The last gear of a small servo is also its output shaft. Heights are from the wheel's foot.

- Driven by a pinion of 9 teeth, module 0.5, 20°, tip diameter 5.75, teeth 0.85 mm thick, 9.5 mm away; 0.49 N m at stall, 68 N on a tooth.
- Two ball bearings: 5 x 8 x 2 on a fixed boss inside the wheel, heights 1.6 to 3.6; 6 x 10 x 2.5 round the shaft, 9.0 to 11.5.
- Another wheel passes 3.58 mm from the axis, heights 5.65 to 8.55.
- An angle sensor's 2.5 mm D shaft, flat 0.6 deep, enters from below to height 5.8. It must turn without play and must not serve as a bearing.
- On top: arms with a 25-tooth, 5.9 mm spline, heights 12.8 to 15.9, held by an M2 tapping screw reaching down to 8.9.
- Travel ±150°. A fixed block under the wheel, 28° wide, reaches radius 5.1 and height 1.3 and must stop it just beyond.

Bearing seats, teeth and spline must all keep their size in one piece, so I mould it in PBT-GF30, which takes up little moisture. The centres call for 29 teeth, and the 5.2 mm face carries the 68 N.

The lower bearing is pressed up into the wheel on six small ribs that crush, which spares the resin a full press fit. The upper one sits on a 6.02 mm journal above a 6.6 mm collar, slim enough for the passing wheel.

Under the wheel a hollow holds a 24° lug. Against the 28° block it stops at 180 - 12 - 14 = 154°.

The sensor's slot has one wall on the flat and a rib opposite that is crushed by 0.04 mm, so there is no play. Along the slot the shaft has 0.3 mm each way to find its own centre. About 1 mm of solid resin separates the slot from the screw's pilot hole. Three gates on the shaft's end fill the wheel from its middle.

The model, in CadQuery:

```python
"""Output gear."""

import math
import cadquery as cq


def polar(radius, degrees):
    return radius * math.cos(math.radians(degrees)), radius * math.sin(math.radians(degrees))


BOTTOM_H, MIDDLE_H, TOP_H = 5.1, 12.5, 4.6
SEAM_Z = BOTTOM_H + MIDDLE_H
TOP_Z = SEAM_Z + TOP_H
SKIN = 0.8
FLOOR_R = 0.25
DRAFT, SHUT_DRAFT = 0.5, 4.0
HORN_SCREW_D, HORN_SCREW_LENGTH = 2.0, 8
PILOT = 0.8
TIP_ROOM = 0.5
STAGE_3_FACE, STAGE_4_FACE = 2.9, 5.2
MODULE, WHEEL_TEETH, PRESSURE_ANGLE = 0.5, 29, 20
PINION_TIP, WHEEL_TIP, THICKNESS = 1.25, 0.55, 1.7
BACKLASH, WHEEL_ROOT_GAP = 0.04, 0.08
TO_THIRD = 75
END_PLAY = 0.2
GEAR_GAP = 0.45
LOWER_BEARING_D, LOWER_BEARING_WIDTH = 8, 2  # MR85
UPPER_BEARING_BORE, UPPER_BEARING_WIDTH = 6, 2.5  # MR106
BEARING_RING = 0.4
BEARING_PLAY = 0.04
BEARING_RELIEF = 0.2
CRUSH_RIBS, CRUSH_R, CRUSH = 6, 0.3, 0.05  # half-round ribs that the lower bearing flattens
JOURNAL_PRESS, COLLAR_R = 0.02, 3.3
LEAD_IN = 0.3
CUP_R, CUP_H = 5.3, 1.6  # hollow under the wheel, for the stops
LUG_R = 4.1
LUG_ANGLE = 24
KEY_FLOAT, KEY_CRUSH, KEY_CORE_H = 0.3, 0.04, 3.6  # the sensor's shaft finds its place along a slot, and flattens a light rib that keeps it on its flat
SPLINE_TEETH = 25
SPLINE_D = 5.9
SPLINE_ROOT = 5.4
MARK_W, MARK_H = 0.4, 0.15  # neutral marks
CEILING = TOP_Z - SKIN
UPPER_BEARING_Z = CEILING - END_PLAY - UPPER_BEARING_WIDTH
THIRD_TOP = UPPER_BEARING_Z - GEAR_GAP
THIRD_WHEEL_Z = THIRD_TOP - STAGE_3_FACE
OUTPUT_Z = THIRD_WHEEL_Z - GEAR_GAP - STAGE_4_FACE  # this wheel's foot, as a height in the servo; the driving pinion's foot too
GATES = 3
OUTPUT_GATE_R = 1.85
WELL_D, WELL_H = 1.1, 0.4  # a well sinks a gate's scar below a working face
PIN_LEAD = 0.15
HORN_Z = TOP_Z + 0.3
HORN_SOCKET_H = 3.1
HORN_SEAT_Z = 4.1
OUTPUT_H = HORN_Z + HORN_SOCKET_H - OUTPUT_Z
POT_SHAFT_D = 2.5
POT_FLAT = 0.6
POT_KEY_PLAY = 0.02
BEYOND = 12  # a cutter's run past the piece


def level(z):
    return cq.Workplane("XY", origin=(0, 0, z))


def slope(height, angle=DRAFT):
    return height * math.tan(math.radians(angle))


def cone(bottom_r, top_r, height, z):
    """Stands on z."""
    return cq.Workplane(obj=cq.Solid.makeCone(bottom_r, top_r, height, cq.Vector(0, 0, z)))


def slot_outline(grow):
    """The slot for the angle sensor's D shaft. One wall lies on the flat; the play is on the rib's side."""
    return (
        cq.Sketch()
        .push([(0, -POT_FLAT / 2 - POT_KEY_PLAY)])
        .rect(POT_SHAFT_D + 2 * (KEY_FLOAT + grow), POT_SHAFT_D - POT_FLAT + 2 * grow)
        .reset()
        .vertices()
        .fillet(FLOOR_R + grow)
        .reset()
    )


def spline_corners():
    step = 360 / SPLINE_TEETH
    corners = ((-0.4, SPLINE_ROOT), (-0.1, SPLINE_D), (0.1, SPLINE_D), (0.4, SPLINE_ROOT))
    return [polar(d / 2, (k + share) * step - 90) for k in range(SPLINE_TEETH) for share, d in corners]


def gear_outline(teeth, addendum, depth, thickness, first_tooth):
    """Involute teeth, radial below the base circle. Each root is one arc, tangent to both flanks."""
    alpha, step = math.radians(PRESSURE_ANGLE), 360 / teeth
    base = MODULE * teeth / 2 * math.cos(alpha)
    tip, root = MODULE * (teeth / 2 + addendum), MODULE * teeth / 2 - depth

    def lean(radius):
        return math.acos(min(base / radius, 1))

    def half_tooth(radius):
        return math.degrees(thickness / teeth + math.tan(alpha) - alpha - math.tan(lean(radius)) + lean(radius))

    def arc_bottom(radius):
        """Of the root arc that leaves the flanks at this radius."""
        gap = math.radians(step / 2 - half_tooth(radius))
        return radius * (math.cos(lean(radius)) - math.sin(gap)) / math.cos(lean(radius) + gap)

    foot = root
    for _ in range(30):
        foot += root - arc_bottom(foot)
    radii = [foot + (tip - foot) * k / 8 for k in range(9)]
    outline = cq.Workplane("XY").moveTo(*polar(foot, first_tooth - half_tooth(foot)))
    for k in range(teeth):
        middle = first_tooth + k * step
        outline = (
            outline
            .spline([polar(r, middle - half_tooth(r)) for r in radii[1:]], includeCurrent=True)
            .threePointArc(polar(tip, middle), polar(tip, middle + half_tooth(tip)))
            .spline([polar(r, middle + half_tooth(r)) for r in radii[-2::-1]], includeCurrent=True)
            .threePointArc(polar(root, middle + step / 2), polar(foot, middle + step - half_tooth(foot)))
        )
    return outline.close()


def wheel_outline(to_pinion):
    """A gap points toward the pinion."""
    depth = MODULE * PINION_TIP + WHEEL_ROOT_GAP
    return gear_outline(WHEEL_TEETH, WHEEL_TIP, depth, math.pi - THICKNESS - BACKLASH / MODULE, to_pinion + 180 / WHEEL_TEETH)


def gate_places(radius):
    return [polar(radius, 90 + k * 360 / GATES) for k in range(GATES)]


collar_z, spline_z = UPPER_BEARING_Z - OUTPUT_Z, HORN_Z - END_PLAY - OUTPUT_Z
journal_r, seat_r = (UPPER_BEARING_BORE + JOURNAL_PRESS) / 2, (LOWER_BEARING_D + BEARING_PLAY) / 2
key_z = CUP_H + LOWER_BEARING_WIDTH + BEARING_RELIEF
gear = wheel_outline(TO_THIRD).extrude(STAGE_4_FACE)

# collar, and the upper bearing's journal with a long lead-in
collar = (
    cq.Workplane("XZ")
    .polyline([
        (0, STAGE_4_FACE),
        (COLLAR_R + FLOOR_R, STAGE_4_FACE),
        (COLLAR_R + slope(collar_z - STAGE_4_FACE), STAGE_4_FACE + FLOOR_R),
        (COLLAR_R, collar_z),
        (journal_r, collar_z),
        (journal_r, collar_z + UPPER_BEARING_WIDTH),
        (SPLINE_D / 2 + POT_KEY_PLAY, spline_z),
        (0, spline_z),
    ])
    .close()
    .revolve(360, (0, 0), (0, 1))
)

# spline, chamfered at its end
spline = (
    level(spline_z)
    .polyline(spline_corners())
    .close()
    .extrude(OUTPUT_H - spline_z)
    .intersect(cone(SPLINE_D / 2 - LEAD_IN + BEYOND, SPLINE_D / 2 - LEAD_IN, BEYOND, OUTPUT_H - BEYOND))
)
gear = gear.union(collar).union(spline)

# Cup with the stop lug, and the lower bearing's seat above it
lug = (
    level(0)
    .polyline([(0, 0), polar(2 * CUP_R, 90 - LUG_ANGLE / 2), polar(2 * CUP_R, 90 + LUG_ANGLE / 2)])
    .close()
    .extrude(CUP_H)
    .cut(level(0).circle(LUG_R).extrude(CUP_H))
)
cup = cone(CUP_R + slope(CUP_H), CUP_R, CUP_H, 0).cut(lug)
ribs = (
    level(CUP_H)
    .polarArray(LOWER_BEARING_D / 2 - CRUSH + CRUSH_R, 0, 360, CRUSH_RIBS)
    .circle(CRUSH_R)
    .extrude(LOWER_BEARING_WIDTH)
)
seat = level(CUP_H).circle(seat_r).extrude(LOWER_BEARING_WIDTH).cut(ribs)
gear = (
    gear.cut(cup)
    .cut(seat)
    .cut(cone(LUG_R - POT_KEY_PLAY, seat_r - PIN_LEAD, LEAD_IN, CUP_H))
    .cut(level(CUP_H).circle(seat_r - BEARING_RING).extrude(key_z - CUP_H))
)

# Slot for the sensor's shaft, with its rib and funnel
rib = level(key_z).center(0, KEY_CRUSH - CRUSH_R - POT_SHAFT_D / 2).circle(CRUSH_R).extrude(KEY_CORE_H)
slot = level(key_z).placeSketch(slot_outline(POT_KEY_PLAY)).extrude(KEY_CORE_H).cut(rib)
funnel = (
    level(key_z)
    .placeSketch(slot_outline(LEAD_IN), slot_outline(-2 * KEY_CRUSH).moved(cq.Location(cq.Vector(0, 0, LEAD_IN))))
    .loft()
)
gear = gear.cut(slot).cut(funnel)

# Gate wells, pilot hole and neutral mark
pilot_r, pilot_h = PILOT * HORN_SCREW_D / 2, HORN_SCREW_LENGTH - HORN_SEAT_Z + HORN_SOCKET_H + TIP_ROOM
well = cone(WELL_D / 2 - slope(WELL_H, SHUT_DRAFT), WELL_D / 2, WELL_H, OUTPUT_H - WELL_H)
for x, y in gate_places(OUTPUT_GATE_R):
    gear = gear.cut(well.translate((x, y, 0)))
mark = (
    level(OUTPUT_H - MARK_H)
    .center(0, -SPLINE_D / 3)
    .box(MARK_W, 2 * MARK_W, MARK_H, centered=(True, True, False))
)
gear = (
    gear.cut(cone(pilot_r - slope(pilot_h) / 2, pilot_r + slope(pilot_h) / 2, pilot_h, OUTPUT_H - pilot_h))
    .cut(cone(pilot_r, pilot_r + LEAD_IN, LEAD_IN, OUTPUT_H - LEAD_IN))
    .cut(mark)
)

result = gear
```
